A split ring grips the tool flange of a joint-testing robot and holds the end of a sensor hose; wanted here is the half that carries nothing but the grip. The flange offers a cylinder 146 mm across and 16 mm long behind a 160 mm rim, and the other half has M6 threads 85 mm to each side of the axis, in ears that end 1 mm short of the plane through it. The hose pulls with up to 70 N at 210 mm from the axis, so 15 N m must not turn the ring; saline may drip on it, and 150 are needed a year.

Friction has to hold 15 N m. If each M6 screw pulls with a modest 5 kN, both halves press on the flange with 10 kN, and at a friction of 0.1 they hold 0.1 x 2 x 10,000 x 0.073 = 146 N m. Two screws are plenty.

For that, the halves must never touch. This one also ends 1 mm short of the middle plane, which leaves a 2 mm gap to pull on.

The ring has an 8 mm wall and is 13 mm wide, so it fits the 16 mm cylinder with room to spare. Its ears are 12 mm thick and reach out to 92 mm. The screws stand 4 mm outside the ring, close enough to bend the ears little. An 11 mm recess clears their heads where ear and ring meet.

It is milled flat from 6061 plate. The inside corners have a 5.5 mm radius, which a 10 mm cutter can follow. The two holes are drilled through the ears afterwards.

The model, in build123d:

```python
"""Band cap."""

from collections import namedtuple
from functools import cache
from math import cos, hypot, radians, sin
from build123d import *

Y = Vector(0, 1, 0)
Z = Vector(0, 0, 1)
COARSE = {3: 0.5, 4: 0.7, 5: 0.8, 6: 1, 8: 1.25, 10: 1.5, 12: 1.75, 16: 2, 20: 2.5}  # ISO 261 pitches
Holes = namedtuple("Holes", "points out d depth kind recess pitch", defaults=("through", None, None))


def spot(axis, level, u=0, v=0):
    """The point at that level along an axis, and u, v along the other two."""
    return Vector({"x": (level, u, v), "y": (u, level, v), "z": (u, v, level)}[axis])


def polar(radius, angle, centre=(0, 0)):
    return centre[0] + radius * cos(radians(angle)), centre[1] + radius * sin(radians(angle))


def box(u0, u1, v0, v1, radius=0):
    return [(u0, v0, radius), (u1, v0, radius), (u1, v1, radius), (u0, v1, radius)]


BAND_D = 146
BAND_W = 13
BAND_WALL = 8
BAND_EAR = 92
BAND_CAP_HOLES = Holes([Vector(u * (BAND_EAR - 7), 13, BAND_W / 2) for u in (-1, 1)], Y, 6.6, 12, recess=(11, 12))
BAND_LUG = box(-28, 16, 84, 122, 4)


def outline(corners, plane=Plane.XY):
    """A sketch through corners (u, v) or (u, v, radius)."""
    with BuildSketch(plane) as sketch:
        Polygon(*[c[:2] for c in corners], align=None)
        for u, v, radius in (c for c in corners if len(c) > 2 and c[2]):
            fillet(sketch.vertices().sort_by_distance((u, v, 0))[0], radius)
    return sketch.sketch


def lathe(corners, axis="z", centre=(0, 0), mode=Mode.ADD):
    """Revolves a half section (radius, level) about an axis."""
    origin, way, side = spot(axis, 0, *centre), spot(axis, 1), spot(axis, 0, *polar(1, 253))
    revolve(outline(corners, Plane(origin, side, side.cross(way))), Axis(origin, way), mode=mode)


def hole_cutter(holes):
    r, pitch = holes.d / 2, holes.pitch or COARSE.get(holes.d)
    section = [(0, holes.recess[1]), (holes.recess[0] / 2, holes.recess[1]), (holes.recess[0] / 2, 0)] if holes.recess else [(0, 0)]
    section += [(r, 0), (r, -holes.depth)]
    if holes.kind == "tapped":
        section += [(r - pitch / 2, -holes.depth), (r - pitch / 2, -holes.depth - 2 * pitch)]
    with BuildPart() as cutter:
        lathe(section + [(0, section[-1][1])])
    return cutter.part


def drill(*patterns):
    for holes in patterns:
        cutter = hole_cutter(holes)
        with Locations([Plane(p, z_dir=holes.out) for p in holes.points]):
            add(cutter, mode=Mode.SUBTRACT)


@cache
def band_outline(lug):
    """Half of the clamp ring round the tool flange, with its two ears."""
    with BuildSketch() as sketch:
        Circle(BAND_D / 2 + BAND_WALL)
        add(outline(box(-BAND_EAR, BAND_EAR, 1, 13)))
        if lug:
            add(outline([(u, v if v > 100 else 60, r if v > 100 else 0) for u, v, r in BAND_LUG]))
        fillet([v for v in sketch.vertices() if v.Y > 2 and abs(hypot(v.X, v.Y) - BAND_D / 2 - BAND_WALL) < 0.01], 5.5)
        Circle(BAND_D / 2, mode=Mode.SUBTRACT)
        add(outline(box(-200, 200, -200, 1)), mode=Mode.SUBTRACT)
    return sketch.sketch


with BuildPart() as cap:
    extrude(band_outline(False), BAND_W, Z)
    drill(BAND_CAP_HOLES)

result = cap.part
```
